We need 100,000 small gears a year to tilt a camera through 90° at 30° a second, without lubrication.

Datum: the servo shaft's axis and the face of its 4 mm collar.
- The shaft beyond the collar is 2.6 mm in diameter and 2 mm long, with a flat 0.9 mm from the axis.
- The gear has to stay on without a screw.
- The camera carries a toothed sector of module 0.5, 20° pressure angle and 8 mm pitch radius. Its axis is 16 mm away. It spans from 0.3 mm behind the collar's face to 2.4 mm beyond it.
- With the camera level, a tooth space must point at the sector's axis. Seen from the shaft's end, this is 197° anticlockwise from the flat's outward normal.
- The sector's teeth are thinned by 0.08 mm; total backlash should be 0.16 mm.
- Torque: 10 N mm rated, 18 N mm peak.
- A wall of the camera bracket faces the gear's outer side, 0.46 mm beyond the shaft's end at the nearest.

The 16 mm between axes and the 8 mm sector leave an 8 mm pitch radius here too: 32 teeth of module 0.5, driving 1:1. The teeth are thinned by 0.08 mm for the other half of the backlash.

Peak load on a tooth is 18 / 8 = 2.25 N. Over a 2 mm face, with a form factor of 0.36, the root sees 2.25 / (2 x 0.5 x 0.36) = 6 MPa. Moulded acetal carries that easily and runs dry.

The width equals the shaft's free length and lies within the sector's. The bore follows the flat, which sets the teeth's angle, and is 0.08 mm smaller than the shaft, so the gear holds by its press fit. Acetal creeps, and the grip slackens with time; the bracket's wall then stops the gear after 0.46 mm, with 1.54 mm still on the shaft.

Four 2.8 mm holes save about an eighth of the plastic, and leave rings of about 1.65 mm inside and outside them. They don't help the gear to stay round: a plain disc 2 mm thick would shrink more evenly. Acetal shrinks by about 2%, or 0.16 mm on the 8 mm radius, and the holes vary only a part of that. Tips and roots have 0.125 mm between them to take it up; the first mouldings have to be measured for roundness.

The model, in CadQuery:

```python
"""Servo gear. Pressed on the flat of the servo's shaft; the bracket's wall keeps it from walking off"""

import math
import cadquery as cq

GEAR_MODULE, GEAR_TEETH, GEAR_BACKLASH, GEAR_X, MESH_ANGLE = 0.5, 32, 0.16, (9.8, 11.8), 17
SERVO_SHAFT = 2.6
SERVO_FLAT = 0.9


def polar(radius, degrees):
    return radius * math.cos(math.radians(degrees)), radius * math.sin(math.radians(degrees))


def gear_outline(teeth, first):
    """The closed outline of the involute teeth, tooth 0 pointing at the angle first."""
    pitch = GEAR_MODULE * teeth / 2
    base, root, tip, step = pitch * math.cos(math.radians(20)), pitch - 1.25 * GEAR_MODULE, pitch + GEAR_MODULE, 360 / teeth

    def involute(r):
        return math.degrees(math.sqrt(max(r * r / base**2 - 1, 0)) - math.acos(min(base / r, 1)))

    def half(r):
        return step / 4 - math.degrees(GEAR_BACKLASH / 4 / pitch) + involute(pitch) - involute(r)

    def at(k, r, side):
        return polar(r, first + k * step + side * half(r))

    profile = cq.Workplane("XY").moveTo(*at(0, root, -1))
    for k in range(teeth):
        if k > 0:
            profile = profile.lineTo(*at(k, root, -1))
        profile = (
            profile.threePointArc(at(k, pitch, -1), at(k, tip, -1))
            .lineTo(*at(k, tip, 1))
            .threePointArc(at(k, pitch, 1), at(k, root, 1))
        )
    return profile.close()


def flatted_shaft(diameter, height):
    radius = diameter / 2
    flat = SERVO_FLAT + (diameter - SERVO_SHAFT) / 2
    y = math.sqrt(radius**2 - flat**2)
    return (
        cq.Workplane("XY")
        .moveTo(flat, -y)
        .lineTo(flat, y)
        .threePointArc((-radius, 0), (flat, -y))
        .close()
        .extrude(height)
    )


width = GEAR_X[1] - GEAR_X[0]
gear = (
    gear_outline(GEAR_TEETH, MESH_ANGLE + 180 + 180 / GEAR_TEETH)
    .polarArray(4.3, 0, 360, 4)
    .circle(1.4)
    .extrude(width)
    .cut(flatted_shaft(SERVO_SHAFT - 0.08, width))
)

result = gear
```
